Design the driven axle for the rear wheel pair of a 1.1 kg model car. We need one.

Positions run along the axle from the middle between the wheels, left positive. The tyres' mid-planes are at ±16 mm. Two ball bearings with a 4 mm bore carry the axle, from 30 to 34 and from −37 to −41. Between them sit two wheel hubs with 4 mm bores, each held by one M3 grub screw, at 25.7 and −25.7. Both screws point the same way. The hubs locate the axle endways.

The drive enters at the right hub with up to 0.1 N m, and the left wheel is driven through the axle. Either wheel may have to carry 38 N alone when someone leans on the car. Hubs and bearings must slide on by hand.

The bearings set the diameter, so the question is whether 4 mm is strong enough. With 38 N on the right wheel alone, 23 mm from one bearing's middle and 48 from the other's, the moment is 38 × 23 × 48 / 71 = 590 N mm. That is 95 MPa on a 3.99 mm shaft, which 303 stainless takes. Torsion adds about 8 MPa.

The bar is faced and chamfered on the lathe, the flats are milled, and it is then ground to 3.99 mm so that everything slides on.

Two flats, each 4 mm long and 1.6 mm from the axis, lie under the grub screws. They carry the torque, and a screw's burr can't jam the hub when it is pulled off. The axle is 77 mm long and passes each bearing by 1 mm, so both inner rings are fully supported.

CAD program (build123d, mm):

```python
"""Rear axle."""

from build123d import *

SIDES = (1, -1)  # left, right
LEAD_IN = 0.3
AXLE_D = 4
JOURNAL_D = AXLE_D - 0.01  # g6: inner rings and hubs slide on by hand
TWIN_X = 16
DRIVEN_NOSE = 21
TWIN_NOSE = 14
HUB_GRUB = 9.7
BEARING_X = (TWIN_X + TWIN_NOSE, -TWIN_X - DRIVEN_NOSE)  # inner faces of the left and right bearings
REAR_AXLE_X = (BEARING_X[1] - 5, BEARING_X[0] + 5)
FLAT_L, FLAT_R, FLAT_X = 4, 1.6, [side * (TWIN_X + HUB_GRUB) for side in SIDES]
ON_FLOOR = (Align.CENTER, Align.CENTER, Align.MIN)

with BuildPart() as axle:
    with Locations((0, 0, REAR_AXLE_X[0])):
        Cylinder(JOURNAL_D / 2, REAR_AXLE_X[1] - REAR_AXLE_X[0], align=ON_FLOOR)
    chamfer(axle.edges().filter_by(GeomType.CIRCLE), LEAD_IN)
    with Locations(*[(FLAT_R + AXLE_D / 2, 0, z) for z in FLAT_X]):
        Box(AXLE_D, AXLE_D, FLAT_L, mode=Mode.SUBTRACT)  # flats for the grub screws

result = axle.part
```
